This link joins the shoulder and elbow of a 20 kg robot arm, from one side only.

Datum: shoulder axis on the joint face; z runs up to the elbow, x forward, which is to the right seen from outside.
- Shoulder reducer: 90 mm spigot, 5 mm high; twelve M12 on a 128 mm circle of 14 pitches, from the top, without those at ±51°.
- Elbow reducer, z 700, same plane: 60 mm spigot, 5 mm high; eleven M10 on 88 mm, of 15 pitches from the bottom, without ±48° and ±72°.
- Two rubber dampers, 60 × 58 mm, one M8 each, on the edges at z 215, 97 mm from the centre line, 30 mm behind the face.
- Elbow stop: M16 screw at x 71.5, z 585.5, facing the elbow.
- Cable clamps outside, z 165 and 585: two M6, 52 mm apart.
- Zero marks for both axes on the rear edge, z 0 and 700, 16 mm behind the face. M6 for the calibration tool on the front edge, z 558, 18 mm behind the face. Two M8 outside for hoses, at x 36, z 222 and x 30, z 520.

Peak torque: 3,400 N m at the shoulder, 1,500 N m at the elbow. About 80 kg hangs 122 mm in front of the face. Dust, hosing. 1,500 a year.

The load both bends and twists this link, because the weight hangs beside it. A closed hollow section answers both. I cast it in ductile iron round a sand core, which leaves walls of about 9 to 10 mm.

The box is 57 mm deep, 192 mm wide at the shoulder and 154 mm at the elbow. If the full 3,400 N m reached the narrow end, the stress there would be about 30 MPa. A rounded back adds up to 35 mm of depth on the outside.

Both hub faces lie in one plane and are milled in one direction, so the two axes come out parallel. Pilots of 90 and 60 mm centre the reducers. The screws go in from outside, most of them through pockets in the hubs, and three at each hub through a window in the back, where the core comes out. Each M12 must hold 3,400 / (12 × 0.064) = 4.4 kN by friction.

Pads for dampers, clamps and the stop screw are cast on. Each hub also has an M12 lifting thread, 22 mm deep for an eye bolt's 20.5 mm shank. Its spot face lies about 6 mm below the sloping cast surface and is cut 45 mm wide. A face of 17 mm would not take the bolt's collar, which is 30 mm wide; at 31 mm the collar would fit, but the eye's ring, 54 mm wide, would strike the rim before the collar seats.

CAD program (CadQuery, mm):

```python
"""Lower arm.

The origin lies on the shoulder axis, 122 mm in front of the joint face, which is at y = -122. X runs forward, Z up to the elbow, and the outside looks toward -Y.
"""

import math
import cadquery as cq


class Holes:
    """Like holes in the face that looks toward side. kind: through, blind, tap, tap through, ream or ream through. seat, rise: a spot face and the metal above it. sink: a countersink's diameter."""

    def __init__(self, side, level, spots, d, depth, kind="through", seat=0, rise=0, sink=0):
        self.side, self.level, self.spots = side, level, spots
        self.d, self.depth, self.kind = d, depth, kind
        self.seat, self.rise, self.sink = seat, rise, sink


class Bore:
    """A stepped seat: (diameter, depth) from the widest on, with a lead-in at its mouth."""

    def __init__(self, side, level, spots, steps, lead=0.5):
        self.side, self.level, self.spots = side, level, spots
        self.steps, self.lead = steps, lead


class Pocket:
    """A milled floor at level, within an outline of (u, v, radius) corners, under rise of metal."""

    def __init__(self, side, level, corners, rise):
        self.side, self.level, self.corners, self.rise = side, level, corners, rise


def polar(radius, angle, about=(0, 0)):
    return about[0] + radius * math.cos(math.radians(angle)), about[1] + radius * math.sin(math.radians(angle))


def circle_of(count, radius, first=0, about=(0, 0)):
    return [polar(radius, first + 360 * k / count, about) for k in range(count)]


def oblong(u0, u1, v0, v1, radius=0):
    return [(u0, v0, radius), (u1, v0, radius), (u1, v1, radius), (u0, v1, radius)]


def disc(d, at=(0, 0)):
    return oblong(at[0] - d / 2, at[0] + d / 2, at[1] - d / 2, at[1] + d / 2, d / 2)


def both_sides(half):
    """The points of the +u side, followed by their mirror images."""
    return [*half, *((-p[0], *p[1:]) for p in reversed(half) if p[0])]


def swung(corners, angle, to=(0, 0)):
    c, s = polar(1, angle)
    return [(to[0] + p[0] * c - p[1] * s, to[1] + p[0] * s + p[1] * c, *p[2:]) for p in corners]


def grown(corners, by):
    """An anticlockwise outline with rounded corners, moved outward."""
    moved = []
    for before, (u, v, radius), after in zip([corners[-1], *corners], corners, [*corners[1:], corners[0]]):
        a = cq.Vector(u - before[0], v - before[1]).normalized()
        b = cq.Vector(after[0] - u, after[1] - v).normalized()
        out = (a + b) * (by / (1 + a.dot(b)))
        moved.append((u + out.y, v - out.x, radius + math.copysign(by, a.cross(b).z)))
    return moved


def stepped(start, *steps):
    """(diameter, z) points of a shaft or bore that runs from start through (diameter, end) steps."""
    ends = [start, *(z for _, z in steps)]
    return [p for (d, z), before in zip(steps, ends) for p in ((d, before), (d, z))]


def sync_mark(side, level, *spots, depth=3):
    """Dimples that line up with those of the next link when the axis stands at zero; the revolution counters are set by them."""
    return Holes(side, level, list(spots), 4, depth, "blind")


LOWER_ARM = 700
DRAFT = 2
STOCK = 3
PITCH = {3: 0.5, 4: 0.7, 5: 0.8, 6: 1, 8: 1.25, 10: 1.5, 12: 1.75, 16: 2}
OUTPUT_2 = [polar(64, 90 + 360 * k / 14) for k in range(14) if k not in (2, 12)]
OUTPUT_3 = [polar(44, 24 * k - 90) for k in range(15) if k not in (2, 3, 12, 13)]
CLAMP_SCREWS = 26


def clamp_spots(at, angle=0):
    return circle_of(2, CLAMP_SCREWS, angle, at)


ARM_SEAT, ARM_INNER, ARM_PARTING, ARM_OUTER, ARM_SCREW_SEAT = -122, -128, -152, -185, -149
ARM = both_sides([(96, -96, 96), (96, 300, 900), (77, 560, 900), (77, LOWER_ARM + 77, 77)])
ARM_ROOM = both_sides([(86, 104, 16), (86, 300, 900), (67, 560, 900), (67, LOWER_ARM - 76, 16)])
ARM_CROWN = [(22, 76, 35), (190, 84, 35), (358, 82, 31), (526, 72, 26), (694, 58, 22)]  # z, half width, height
ARM_POCKETS = [[(-81, 34, 10), (-81, -81, 81), (81, -81, 81), (81, 34, 10)], swung([(64, -14, 8), (64, 64, 64), (-64, 64, 64), (-64, -14, 8)], 0, (0, LOWER_ARM))]
ARM_TONGUES = [both_sides([(24, -49, 22), (46, 42)]), swung(both_sides([(32, -26), (17, 33, 17)]), 0, (0, LOWER_ARM))]
ARM_SIDE_VIEW = [(-150, -60), (-184, -60), (-211, -20, 40), (-219, 44), (-206, LOWER_ARM - 28), (-200, LOWER_ARM + 22, 20), (-184, LOWER_ARM + 40), (-150, LOWER_ARM + 40)]
ARM_WINDOWS = [oblong(-43, 43, 43, 83, 20), oblong(-31, 31, LOWER_ARM - 57, LOWER_ARM - 27, 15)]
ARM_CLAMPS = [(-223, 165), (-212, 585)]  # level and height
DAMPER_AT, DAMPER_SEAT, DAMPER = (-152, 215), 97, (60, 58, 14)
DAMPER_PAD = oblong(ARM_OUTER + 4, ARM_INNER - 3, DAMPER_AT[1] - DAMPER[1] / 2, DAMPER_AT[1] + DAMPER[1] / 2, 6)  # its sides are cast at 45 degrees, so that milling leaves no square edge
BUFFER_RADIUS = 135
BUFFER_ANGLE = -58
ARM_BUFFER_AT = polar(BUFFER_RADIUS, BUFFER_ANGLE, (0, LOWER_ARM))
ARM_STUDS = [(36, 222), (30, 520)]
OUTPUT_2_HOLES = Holes("-Y", ARM_SCREW_SEAT, OUTPUT_2, 13, ARM_SEAT - ARM_SCREW_SEAT, seat=20, rise=8)
OUTPUT_3_HOLES = Holes("-Y", ARM_SCREW_SEAT, swung(OUTPUT_3, 0, (0, LOWER_ARM)), 11, ARM_SEAT - ARM_SCREW_SEAT, seat=17, rise=8)
ARM_CLAMP_TAPS = [Holes("-Y", level, clamp_spots((0, z)), 6, 11, "tap") for level, z in ARM_CLAMPS]
DAMPER_TAPS = [Holes(side, way * DAMPER_SEAT, [DAMPER_AT], 8, 14, "tap") for side, way in (("+X", 1), ("-X", -1))]
ARM_BUFFER_TAP = Holes("+Y", ARM_INNER, [ARM_BUFFER_AT], 16, 28, "tap")
ARM_GAUGE_TAP = Holes("+X", 77.5, [(-140, 558)], 6, 13, "tap through")  # for the calibration tool; a screw keeps it clean
ARM_CUTS = {
    "hub faces": [Pocket("+Y", ARM_SEAT, disc(d, (0, z)), STOCK + 1) for d, z in ((186, 0), (146, LOWER_ARM))],
    "pilots": [Bore("+Y", ARM_SEAT, [(0, z)], [(d, 6)]) for d, z in ((90, 0), (60, LOWER_ARM))],
    "damper pads": [Pocket("-Y", ARM_INNER, swung(oblong(-11, 11, -42, 42, 7), 0, (way * (DAMPER_SEAT + 11), DAMPER_AT[1])), 57) for way in (1, -1)],
    "shoulder holes": OUTPUT_2_HOLES, "elbow holes": OUTPUT_3_HOLES, "clamp threads": ARM_CLAMP_TAPS, "damper threads": DAMPER_TAPS, "stop thread": ARM_BUFFER_TAP,
    "dress threads": Holes("-Y", -216, ARM_STUDS, 8, 10, "tap", sink=9),
    "calibration thread": ARM_GAUGE_TAP,
    "sync marks": [sync_mark("-X", x, (-138, z), depth=4) for x, z in ((-96, 0), (-77, LOWER_ARM))],
    "lifting threads": [Holes("-Y", level, [(0, z)], 12, 22, "tap", 45, 14, sink=13) for level, z in ((-207, -8), (-195, LOWER_ARM + 12))],  # the wide spot faces let an eye bolt's ring turn clear of the rim until its collar seats
}
WAYS = {"+X": (1, 0, 0), "-X": (-1, 0, 0), "+Y": (0, 1, 0), "-Y": (0, -1, 0), "+Z": (0, 0, 1), "-Z": (0, 0, -1)}


def point(side, level, at=(0, 0)):
    """(u, v) is (y, z) on an X face, (x, z) on a Y face and (x, y) on a Z face."""
    return {"X": (level, at[0], at[1]), "Y": (at[0], level, at[1]), "Z": (at[0], at[1], level)}[side[1]]


def facing(side, level=0, at=(0, 0)):
    return cq.Location(cq.Plane(point(side, level, at), WAYS["+Y" if side[1] == "X" else "+X"], WAYS[side]))


def corner_arcs(corners):
    """Anticlockwise round (u, v, radius) corners: each one's point, or the start, middle and end of its arc."""
    if sum(a[0] * b[1] - a[1] * b[0] for a, b in zip([corners[-1], *corners], corners)) < 0:
        corners = corners[::-1]
    bends = []
    for before, here, after in zip([corners[-1], *corners], corners, [*corners[1:], corners[0]]):
        at, radius = cq.Vector(*here[:2]), here[2] if len(here) > 2 else 0
        a, b = (cq.Vector(*before[:2]) - at).normalized(), (cq.Vector(*after[:2]) - at).normalized()
        if radius:
            half = math.acos(a.dot(b)) / 2
            bends.append((at + a * (radius / math.tan(half)), at + (a + b).normalized() * (radius / math.sin(half) - radius), at + b * (radius / math.tan(half))))
        else:
            bends.append((at,))
    return bends


def outline(corners):
    bends = corner_arcs(corners)
    here = bends[0][0]
    profile = cq.Workplane("XY").moveTo(here.x, here.y)
    for bend in bends:
        if (bend[0] - here).Length > 1e-6:
            profile = profile.lineTo(bend[0].x, bend[0].y)
        if len(bend) > 1:
            profile = profile.threePointArc(bend[1], bend[2])
        here = bend[-1]
    return profile.close()


def prism(axis, corners, start, end, draft=DRAFT, edge=0):
    """An outline extruded along an axis, narrowing by draft, its far edge rounded."""
    side = ("+" if end > start else "-") + axis
    profile = outline([(p[0], -p[1] if side in ("-X", "+Y", "-Z") else p[1], *p[2:]) for p in corners])
    body = profile.extrude(abs(end - start), taper=draft, clean=False)
    if edge:
        body = body.faces(">Z").edges().fillet(edge)
    return cq.Workplane(obj=body.val().moved(facing(side, start)))


def parted(axis, corners, start, parting, end, draft=DRAFT, edge=0):
    """Both halves of a drafted body whose outline lies in the parting plane."""
    return prism(axis, corners, parting, start, draft, edge).union(prism(axis, corners, parting, end, draft, edge))


def drilled(holes):
    """The drill's diameter, and how deep its full diameter goes."""
    if holes.kind.startswith("tap"):
        return round(holes.d - PITCH[holes.d] + 0.01, 1), holes.depth + 2 * PITCH[holes.d] * (holes.kind == "tap")
    if holes.kind.startswith("ream"):
        return round(holes.d) - 0.2, holes.depth + 1.5 * (holes.kind == "ream")
    return holes.d, holes.depth


def cutters(feature):
    if isinstance(feature, Pocket):
        return [prism(feature.side[1], feature.corners, feature.level, feature.level + feature.rise * sum(WAYS[feature.side]), 0).val()]
    if isinstance(feature, Bore):
        rim = [(d / 2, -z) for d, z in stepped(0, *feature.steps)]
        if feature.lead:
            rim[:1] = [(rim[0][0] + feature.lead, 0), (rim[0][0], -feature.lead)]
        tip = rim[-1][1]
    else:
        (drill, deep), blind = drilled(feature), feature.kind in ("blind", "tap", "ream")
        rim = [(feature.seat / 2, feature.rise), (feature.seat / 2, 0)] * bool(feature.seat) + [(feature.d / 2, 0), (feature.d / 2, -feature.depth)]
        if feature.sink:
            rim[-2:-1] = [(feature.sink / 2, 0), (feature.d / 2, (feature.d - feature.sink) / 2)]
        rim += [(drill / 2, -feature.depth), (drill / 2, -deep)] * (deep > feature.depth)
        tip = -deep - 0.3 * drill * blind
    tool = cq.Workplane("XZ").polyline([(0, rim[0][1]), *rim, (0, tip)]).close().revolve(360, (0, 0), (0, 1)).val()
    return [tool.moved(facing(feature.side, feature.level, at)) for at in feature.spots]


def listed(feature):
    return feature if isinstance(feature, list) else [feature]


def machine(body, *features):
    """Cuts holes, bores and pockets from the body."""
    for kind in (Pocket, Bore, Holes):
        tools = [tool for feature in features for one in listed(feature) if isinstance(one, kind) for tool in cutters(one)]
        if tools:
            body = body.cut(cq.Workplane("XY").newObject(tools))
    return body


def crown(rows, wall=0):
    """The bell-shaped back that runs up the outside of the lower arm."""
    sections = []
    for z, half, height in rows:
        arch = [cq.Vector((half - 0.6 * wall) * u, ARM_OUTER + wall - height * v, z) for u, v in both_sides([(1, -0.05), (0.76, 0.17), (0.54, 0.55), (0.29, 0.88), (0, 1)])]
        sections.append(cq.Wire.assembleEdges([cq.Edge.makeSpline(arch, parameters=list(range(len(arch)))), cq.Edge.makeLine(arch[-1], arch[0])]))
    return cq.Workplane(obj=cq.Solid.makeLoft(sections))


def arm_skin():
    body = prism("Y", ARM, ARM_PARTING, ARM_OUTER, 5, 5).union(prism("Y", ARM, ARM_PARTING, ARM_INNER, 4, 3))
    body = body.union(crown(ARM_CROWN))
    for corners in ARM_POCKETS:
        body = body.cut(prism("Y", corners, ARM_OUTER - 40, ARM_PARTING - 2, 3, 3))
    for corners in ARM_TONGUES:
        body = body.union(prism("Y", corners, ARM_PARTING - 1, ARM_OUTER - 40, 7).intersect(prism("X", ARM_SIDE_VIEW, -60, 60, 0)))
    for d, z in ((176, 0), (136, LOWER_ARM)):
        body = body.union(prism("Y", disc(d, (0, z)), ARM_INNER - 2, ARM_SEAT + STOCK))
    for d, z in ((80, 0), (50, LOWER_ARM)):
        body = body.cut(prism("Y", disc(d, (0, z)), ARM_SEAT + STOCK, ARM_PARTING + 8, 8, 6))
    for level, z in ARM_CLAMPS:
        body = body.union(prism("Y", oblong(-40, 40, z - 19, z + 19, 8), ARM_OUTER + 2, level, 4, 2))
    for at in ARM_STUDS:
        body = body.union(prism("Y", disc(24, at), ARM_OUTER + 2, -216, 4, 2))
    pads = parted("Y", oblong(-DAMPER_SEAT - 4, DAMPER_SEAT + 4, DAMPER_AT[1] - 31, DAMPER_AT[1] + 31, 3), ARM_OUTER + 2, ARM_PARTING, ARM_INNER - 1)
    for way in (1, -1):
        body = body.union(pads.intersect(prism("X", grown(DAMPER_PAD, 7), way * (DAMPER_SEAT - 7), way * (DAMPER_SEAT + 5), 45)))
    return body.union(parted("Y", swung(oblong(-40, 19, -19, 19, 6), 0, ARM_BUFFER_AT), ARM_OUTER + 3, ARM_PARTING, ARM_INNER))


def arm_core():
    body = parted("Y", ARM_ROOM, ARM_OUTER + 9, ARM_PARTING, ARM_INNER - 9, 4, 4)
    body = body.union(crown(ARM_CROWN, 9).intersect(prism("Y", both_sides([(40, 60), (40, 106), (90, 130), (90, 600), (26, 622), (26, LOWER_ARM - 40)]), ARM_PARTING - 3, -230, 0)))
    for corners in ARM_WINDOWS:
        body = body.union(prism("Y", corners, ARM_PARTING - 2, -250, 1.5))
    return body.cut(prism("Y", disc(32, ARM_BUFFER_AT), ARM_INNER, ARM_OUTER - 5, 0))


def make_lower_arm():
    return machine(arm_skin().cut(arm_core()), *ARM_CUTS.values())


result = make_lower_arm()
```
